A travelling carriage carries an inductive switch at each end-of-travel position. This part is the fixed target on the beam that trips it.

- Datum: the beam's front face, an 8 mm steel wall reached only from the front.
- The switch's sensing face passes 24 mm in front of the datum. Its range is 10 mm and its body is 20 mm high.
- The sensing point must meet the target's edge 11 mm beyond the working range. The carriage can go 43 mm further before its buffer is shut, and the switch must stay tripped.
- Nothing may stand proud of the target's front face.
- Wood dust, light vibration, no contact load.
- 120 needed each year.

An inductive switch senses steel best. The target must be close enough to sense and long enough not to lose. A 20 mm square S235 bar gives both with only saw cuts and two holes.

Its 20 mm depth leaves a 4 mm gap to the switch, inside the 10 mm range with room for dust and setting error. Its height equals the switch's.

The length is 60 mm. The sensing point can travel 43 mm past the edge, so 17 mm of target remains when the buffer is shut.

Two M5 screws, 30 mm apart, go into threads in the beam's wall. Their counterbores are 12 mm deep and leave 8 mm under the heads. The heads stay well below the front face, and an M5 x 16 screw fills the 8 mm wall. The bar is blackened.

The part in build123d (millimetres):

```python
"""Switch flag."""

from build123d import *

FLAG = (60, 20, 20)
STRIP_SCREW_IN, STRIP_FLOOR = 15, 8  # from each end to its screw, and the steel left under the screw's head
CLEAR = {4: 4.5, 5: 5.5, 6: 6.6, 8: 9, 10: 11, 12: 13.5, 16: 17.5}
ON_BASE, UNDER_TOP = (Align.CENTER, Align.CENTER, Align.MIN), (Align.CENTER, Align.CENTER, Align.MAX)


def holes(place, points, d, depth):
    """Holes down from the XY plane of a place."""
    with Locations(*[place * Pos(*p) for p in points]):
        Cylinder(d / 2, depth, align=UNDER_TOP, mode=Mode.SUBTRACT)


def strip_screws(size):
    return [(s * (size[0] / 2 - STRIP_SCREW_IN), 0) for s in (-1, 1)]


size = FLAG

with BuildPart() as part:
    Box(*size, align=ON_BASE)
    holes(Pos(0, 0, size[2]), strip_screws(size), CLEAR[5], size[2])
    holes(Pos(0, 0, size[2]), strip_screws(size), 10, size[2] - STRIP_FLOOR)

result = part.part
```
